A sliding station frame has a central tie, and short beams run out from it towards the two rails of a machine base. This is the beam; 16 are needed a year, for a dry hall.

Distances count from the tie's centreline.
- The tie's side face is at 40 mm. The tie is 40 mm high, and the tops must be flush.
- The rail's inner edge is at 355 mm. An 8 mm plate lies on the rail and runs under the beam, with M6 screws from below at 295 and 335 mm, 20 mm either side of the beam's middle.
- That plate's rail screws, at 375 and 415 mm, must stay open from above.
- Corner brackets hold both flanks with M8 at mid-height, 22 mm from the tie.
- A strap below takes M6 at 60 and 100 mm, and a column hinge on top takes M8 at 92 mm, all 20 mm off the middle.
- Bending at the tie end: 155 N m.

Every joint here is a screw into a face, in rows 20 mm off the middle or at mid-height of a flank. A slotted 80 × 40 mm profile has slots on exactly those lines, so the beam is sawn to length and needs no drilled hole. Slot nuts slide to each position, which also takes up small errors in the frame.

The length is 355 − 40 = 315 mm. It ends level with the rail's inner edge, so the rail screws beyond stay free for the hexagon key each time the station is moved.

The 155 N m becomes a couple between the top and bottom walls: 155 / 0.0376 = 4.1 kN. Even counting only 2.4 mm of wall over the 64 mm left beside the slots, that is 27 MPa, low for 6063-T6. The profile comes anodised, which suits a dry hall.

The part in FreeCAD (millimetres):

```python
"""Station beam. z runs along it towards the rail, from 0 at the tie's side face, 40 mm from the tie's centreline; y is its height."""

import FreeCAD as App
import Part
from FreeCAD import Vector


def grid(xs, ys):
    return [(x, y) for x in xs for y in ys]


def pair(a, middle=0):
    return (middle - a, middle + a)


CELL, FACE, PROFILE_R, CORE_D = 40, 80, 4, 6.8
SLOTS = pair(CELL / 2)
LIP = 4.5
SLOT_FLANK = [(4, 0), (4, LIP), (10.2, LIP), (10.2, 7.8), (5.8, 12.2)]  # half width, depth
VOID_FLANK = [(8.3, 3), (8.3, 8.8), (14, 15)]  # half width, depth
CORNER_VOID, CORNER_VOID_IN = 5.2, 5
CROSS_L = 710
ARM_L = (CROSS_L - FACE) / 2


def flanked(flank, face):
    """A slot or void under the face at y = face."""
    return [(w, face - d) for w, d in reversed(flank)] + [(-w, face - d) for w, d in flank]


def prism(points, length):
    corners = [Vector(x, y, 0) for x, y in points]
    return Part.Face(Part.makePolygon(corners + corners[:1])).extrude(Vector(0, 0, length))


def round_corners(shape, radius):
    """Fillet the edges that run along z."""
    return shape.makeFillet(radius, [e for e in shape.Edges if e.BoundBox.ZLength > 1])


high = CELL
length = ARM_L

rows = (0,)
bar = round_corners(Part.makeBox(FACE, high, length, Vector(-FACE / 2, -high / 2, 0)), PROFILE_R)

cuts = []
for turn in range(0, 360, 90):
    face, places = (FACE / 2, rows) if turn % 180 else (high / 2, SLOTS)
    for along in places:
        slot = prism([(x + along, y) for x, y in flanked(SLOT_FLANK, face)], length)
        slot.rotate(Vector(0, 0, 0), Vector(0, 0, 1), turn)
        cuts.append(slot)

voids = [prism(flanked(VOID_FLANK + [(w, CELL - d) for w, d in reversed(VOID_FLANK)], CELL / 2), length)]
for x, y in grid(pair(FACE / 2 - CORNER_VOID_IN), pair(high / 2 - CORNER_VOID_IN)):
    corner = Vector(x - CORNER_VOID / 2, y - CORNER_VOID / 2, 0)
    voids.append(Part.makeBox(CORNER_VOID, CORNER_VOID, length, corner))
cuts += [round_corners(void, 1.5) for void in voids]

cuts += [Part.makeCylinder(CORE_D / 2, length, Vector(x, y, 0)) for x, y in grid(SLOTS, rows)]

result = bar.cut(cuts)
Part.show(result)
```
